- Needed: 600 a year, one for each side of a lifting bed that carries up to 50 kg.
- It joins the bed's front and rear rails, steel, 20 wide and 40 high, with 934 clear between them.
- Two lugs hang the bed on its lifting screws. They meet this member's underside, 40 below the bed's top face, centred 127 and 807 from its front end.
- The top must not rise above the bed's top face. To the sides there are 52 mm between the deck's opening and the outermost support blade, including a 3 mm running gap.
- Worst case: the whole 50 kg on one corner plus a quarter of the 25 kg bed, 552 N, acting on the end rail's centre line, 137 beyond a lug.
- Smoke and warm offcuts pass by.

The ends overhang the lugs, so the corner load bends this member over an arm of 137 mm: 76 Nm. Box tube of 20 x 40, set upright, with a 2 mm wall has a section modulus of 2025 mm³, which gives 37 MPa. The corner dips 0.3 mm.

Height matters more than width here, since the lugs already lie 40 mm under the top and the side room is short. The same depth as the rails also makes plain butt joints, flush above and below.

S235 tube is sawn square to 934 and welded between the rails. It needs no holes, because the lugs are welded on too. The closed section gives offcuts nowhere to lodge, and the finished bed is powder-coated in one piece.

CAD program (build123d, mm):

```python
"""Bed side."""

import math
from build123d import *

TUBE_WALL = 2
BED_FRONT = 73
BED_REAR = 1047
BED_TUBE = (20, 40)
CUT = Mode.SUBTRACT


def tangents(before, corner, after, radius):
    """Where an arc of that radius leaves and joins the two lines at a corner, and its middle."""
    a, b = (before - corner).normalized(), (after - corner).normalized()
    half = math.radians(a.get_angle(b)) / 2
    return corner + a * (radius / math.tan(half)), corner + (a + b).normalized() * (radius / math.sin(half) - radius), corner + b * (radius / math.tan(half))


def outline(plane, corners):
    """A closed sketch through corners (u, v), or (u, v, radius) where they are rounded."""
    points, edges, ends = [Vector(*c[:2]) for c in corners], [], []
    for k, corner in enumerate(corners):
        if corner[2:] and corner[2]:
            arc = tangents(points[k - 1], points[k], points[(k + 1) % len(points)], corner[2])
            edges.append(Edge.make_three_point_arc(*arc))
            ends.append((arc[0], arc[2]))
        else:
            ends.append((points[k], points[k]))
    edges += [Edge.make_line(a[1], b[0]) for a, b in zip(ends, ends[1:] + ends[:1]) if (a[1] - b[0]).length > 1e-6]
    return plane * Face(Wire(edges))


def slab(plane, size, length, radius=0, at=((0, 0),), mode=Mode.ADD):
    """Rectangles with round corners, extruded from the plane."""
    corners = [(i * size[0] / 2, j * size[1] / 2) for i, j in ((1, 1), (-1, 1), (-1, -1), (1, -1))]
    extrude([outline(plane, [(u + a, v + b, radius) for a, b in corners]) for u, v in at], amount=length, dir=plane.z_dir, mode=mode)


def box_tube(size, wall, length):
    """Tube along Z from z = 0."""
    slab(Plane.XY, size, length, 2 * wall)
    slab(Plane.XY, (size[0] - 2 * wall, size[1] - 2 * wall), length, wall, mode=CUT)


BED_INSIDE = BED_REAR - BED_FRONT - 2 * BED_TUBE[0]
length = BED_INSIDE
size = BED_TUBE

with BuildPart() as part:
    box_tube(size, TUBE_WALL, length)

result = part.part
```
